Wanted: a cover for the front of a robot's shin, where a hydraulic cylinder swings between two cheeks. It keeps suit fabric and fingers away from the cylinder.

Measure from the knee axis and the shin's centre plane: x sideways, y back, z up. Spacers 6 mm across already stand on the shin and end at y −55. They take M3 screws at x ±26.5 with z −50, −95 and −130, and at x ±5 with z −224. The cheeks, from 22.5 to 30.5 mm out on each side, end in front at y −38. The cylinder's front stands at y −42 with the knee fully bent and reaches y −51.4 at the worst angle, within x ±22. Its tail pin is at z −174, so below z −150 its front moves by only 2 mm, and only a narrow rail needs covering.

The suit lies against the cover and slides on it. There is no other load. One is made each year.

All the spacers end in one plane, so one flat face rests on them all: a sheet of 2 mm 5052-H32, cut by laser, bent at the sides and drilled, then tumbled to take the edge off for the fabric. With its back at y −55, it clears the cylinder by 3.6 mm.

A sheet that is flat all over, 62 mm wide, does not keep fingers out at the sides. The gap between sheet and cheeks is 17 mm, the cylinder is only 9 mm in from the edge, and the room in front of it closes from 13 mm to 3.6 mm as the knee moves. So the upper part is 72 mm wide over two side flanges, bent back with an inside radius of 3 mm. The bends start at x ±31, clear of the spacers and the screws' heads. The flanges reach from the front face 20 mm back, to y −37, just past the cheeks' front edges. They leave 3.5 mm beside each cheek, too little for a finger. The top and the lower end stay open, so hands keep off the shin until the oil pressure is off.

The outline follows the screws. The upper part is flat for 62 mm between the bends, which leaves 1.1 mm between each countersink and its bend. From z −136 it tapers, and from z −148 down to −230 it is a strip 24 mm wide over the rail. A tab 28 mm wide rises at the top to z −38.

Eight 3.4 mm holes take the screws. In plain holes, the heads of M3 × 25 cap screws stand 3 mm proud where the suit slides. So the holes are countersunk at 90° to 6.7 mm across, for countersunk M3 × 25 screws, whose heads lie flush in the 2 mm sheet. The six holes beside the flanges are drilled and countersunk after bending, which would otherwise pull them oval. Outside corners are rounded by 2 to 4 mm, so that none digs into the suit.

The model, in CadQuery:

```python
"""Shin cover. It stands on spacers, clear of the knee cylinder's swing."""

import cadquery as cq

CLEAR = {3: 3.4}
SUNK_HEAD = {3: 6.72}  # ISO 10642: head
SIDE_PLAY = 0.5
LARGE_RAM_SIZE = 44
CHEEK = 8
LARGE_RAM_GAP = LARGE_RAM_SIZE / 2 + SIDE_PLAY
SHIN_FRONT_Y = -38
STRAP_Z = -50
STRAP_T = 5
SHIN_RAIL_SCREWS = [(-5, -224), (5, -224)]
STRAP_SCREWS = [(s * (LARGE_RAM_GAP + CHEEK / 2), STRAP_Z) for s in (-1, 1)]
SHIN_COVER, COVER_T, COVER_LIFT = [(14, -38, 2), (14, -44, 2), (40, -44), (40, -136), (30, -136, 2), (12, -148, 5), (12, -230, 3)], 2, 12  # the outline runs past the flanges
COVER_FLANGE, COVER_CORNER = (36, 20, 3), 4  # half the width over both flanges, their reach from the front face, the bends' inside radius; the flanges' free corners
COVER_SCREWS = [(x, z) for x, _ in STRAP_SCREWS for z in (-95, -130)]

back = SHIN_FRONT_Y - STRAP_T - COVER_LIFT
front, (half, deep, bend) = back - COVER_T, COVER_FLANGE


def block(half_width, y, radius):
    """An upright block from y backwards, with its two front edges rounded."""
    return (
        cq.Workplane("XY", origin=(0, y, -300))
        .box(2 * half_width, deep, 300, centered=(True, False, False))
        .edges("|Z and <Y")
        .fillet(radius)
    )


channel = block(half, front, bend + COVER_T).cut(block(half - COVER_T, back, bend))

# The front outline, symmetric about x = 0
right = [(p[0], p[1]) for p in SHIN_COVER]
left = [(-x, z) for x, z in reversed(right)]
plate = cq.Workplane("XZ").polyline(right + left).close().extrude(100)
for x, z, *radius in SHIN_COVER:
    if radius:
        corners = cq.selectors.BoxSelector((-x - 0.1, -101, z - 0.1), (x + 0.1, 1, z + 0.1))
        plate = plate.edges("|Y").edges(corners).fillet(radius[0])

cover = channel.intersect(plate).edges("|X and >Y").fillet(COVER_CORNER)

# Clearance holes for countersunk screws
result = (
    cover.copyWorkplane(cq.Workplane("XZ", origin=(0, front, 0)))
    .pushPoints(STRAP_SCREWS + COVER_SCREWS + SHIN_RAIL_SCREWS)  # the six beside the flanges after bending
    .cskHole(CLEAR[3], SUNK_HEAD[3], 90)
)
```
